While an aeroplane hangs by one hook under its carrier, its wing must not rock. This part steadies the right wing near its trailing edge. The datum is the front screw, on the outer face of the carrier's side plate.

1. Two M5 screws go through the side plate, level and 92 mm apart. Slots there let the part be set 2 mm up or down.
2. The wing's top lies 20.6 mm below the screws at 26 mm ahead of the datum, and falls to 31 mm at the trailing edge.
3. The trailing edge runs slantwise, from 78 mm aft at the plate to 63 mm aft at 32 mm further out.
4. A rib under the wing's skin, about 16 mm out from the plate, ends 46 mm aft. Behind it the skin must not be loaded.
5. Load is about 200 N. The aeroplane leaves straight down.
6. Outdoors, 40 a year.

The bearing face has to follow a wing that curves and tapers, and only 40 are needed, so I have it sintered in PA12. That also won't scratch the skin as metal would.

The block is 130 mm long and 32 mm wide, so it straddles the rib. It bears on the wing for 72 mm, from 26 mm ahead of the datum to 46 mm behind it, where the rib is. Even if only a 3 mm strip over the rib carried the 200 N, the pressure would be 0.9 MPa. The model leaves about 0.4 mm under the bearing face, which the slots take up as the block is set down on the wing. Further aft the underside is relieved and then stands about 1.7 mm off the skin.

Behind the trailing edge a foot reaches 8 mm below it, with about 6 mm of room. It limits how far the wing can slide back, but nothing reaches under the wing, so the aeroplane drops freely. The screws pass through the full width.

The model, in CadQuery:

```python
"""Right rear chock, in the aeroplane's axes: x to the right, y aft, z up. The brief's datum lies at (193, 330, 31)."""

import cadquery as cq

CLEAR = {5: 5.5}  # ISO 273 medium
BOND = 0.15  # half the allowance between the block and the wing; nothing is glued here
PANEL_AT, HINGE_SWEEP = (560, 267, 0), 6
SURFACE_CHORD = 62
SURFACE_EDGE = 0.8
SHROUD, SHROUD_HALF = -10, 9.8  # where the fixed skin ends, and its half thickness there
PANEL_ROW = (0, -258, -146, 31, 21, SURFACE_CHORD)
ROOT_ROWS = (
    (-520, -409, -190, 45, 30, 288),
    (-400, -353, -172, 40, 27, 210),
    (-300, -315, -162, 36, 24.5, 149),
    (-200, -285, -154, 33, 22.5, 98),
    (-100, -267, -149, 31.8, 21.5, 68),
    PANEL_ROW,
)
BOOM_X = 520
SADDLE_X = 190
SADDLE_T = 3
REAR_CHOCK, REAR_CHOCK_BOLTS, REAR_CHOCK_RELIEF = (32, 304, 434, -8, 42), ((330, 31), (422, 31)), (376, 1.5)  # behind the root rib it stands clear of the skin


def blend(rows, x):
    """The row at x, on curves that pass through the given rows and never overshoot them."""
    k = max(i for i in range(len(rows) - 1) if rows[i][0] <= x)
    rates = [[(v - u) / (b[0] - a[0]) for u, v in zip(a, b)] for a, b in zip(rows, rows[1:])]
    slopes = [
        rates[0],
        *([2 * p * q / (p + q) if p * q > 0 else 0 for p, q in zip(a, b)] for a, b in zip(rates, rates[1:])),
        rates[-1],
    ]
    h = rows[k + 1][0] - rows[k][0]
    t = (x - rows[k][0]) / h
    return [
        (1 + 2 * t) * (1 - t) ** 2 * a + t * (1 - t) ** 2 * h * p + t * t * (3 - 2 * t) * b + t * t * (t - 1) * h * q
        for a, b, p, q in zip(rows[k], rows[k + 1], slopes[k], slopes[k + 1])
    ]


ROOT_STATIONS = [ROOT_ROWS[0][0] * k / 16 for k in range(16, -1, -1)]


def section(x, gap):
    """The upper side of the wing's aerofoil at x, grown by the gap and closed well below."""
    _, nose, crest, above, _, tail = blend(ROOT_ROWS, x)
    _, _, usual_crest, usual_above, _, _ = PANEL_ROW
    high, nose, tail = above + gap, nose - gap, tail + 4 * gap
    wedge = (SURFACE_CHORD - SHROUD) * max(1, (tail - crest) / (SURFACE_CHORD - usual_crest))
    knee = (tail - wedge, SHROUD_HALF * max(1, above / usual_above) + gap)
    slope, run = (knee[1] - gap - SURFACE_EDGE / 2) / wedge, knee[0] - crest
    return (
        cq.Workplane("YZ", origin=(x, 0, 0))
        .moveTo(nose - 1, -30)
        .lineTo(nose, 0)
        .bezier([(nose, 0), (nose + 0.03 * high, 0.55 * high + 0.6 * gap), (nose + 0.4 * (crest - nose), high), (crest, high)])
        .bezier([(crest, high), (crest + 0.35 * run, high), (knee[0] - 0.25 * run, knee[1] + 0.25 * run * slope), knee])
        .lineTo(tail, SURFACE_EDGE / 2 + gap)
        .lineTo(tail + 1, -30)
        .close()
        .val()
    )


def root_outside(gap):
    """All that lies inside the upper side of the wing's root, in the aeroplane's axes."""
    root = cq.Solid.makeLoft([section(x, gap) for x in ROOT_STATIONS])
    return cq.Workplane(obj=root).rotate((0, 0, 0), (0, 0, 1), HINGE_SWEEP).translate(PANEL_AT)


x = SADDLE_X + SADDLE_T
wide, y0, y1, z0, z1 = REAR_CHOCK
start, gap = REAR_CHOCK_RELIEF

bolts = (
    cq.Workplane("YZ", origin=(x, 0, 0))
    .pushPoints(REAR_CHOCK_BOLTS)
    .circle(CLEAR[5] / 2)
    .extrude(wide)
)
relief = root_outside(gap).intersect(
    cq.Workplane("XY", origin=(0, start, -60)).box(BOOM_X, y1 - start, 120, centered=False)
)

# in the aeroplane's axes; it bears on the wing
result = (
    cq.Workplane("XY", origin=(x, y0, z0))
    .box(wide, y1 - y0, z1 - z0, centered=False)
    .edges("|X")
    .fillet(6)
    .cut(root_outside(2 * BOND))
    .cut(bolts)
    .cut(relief)
)
```
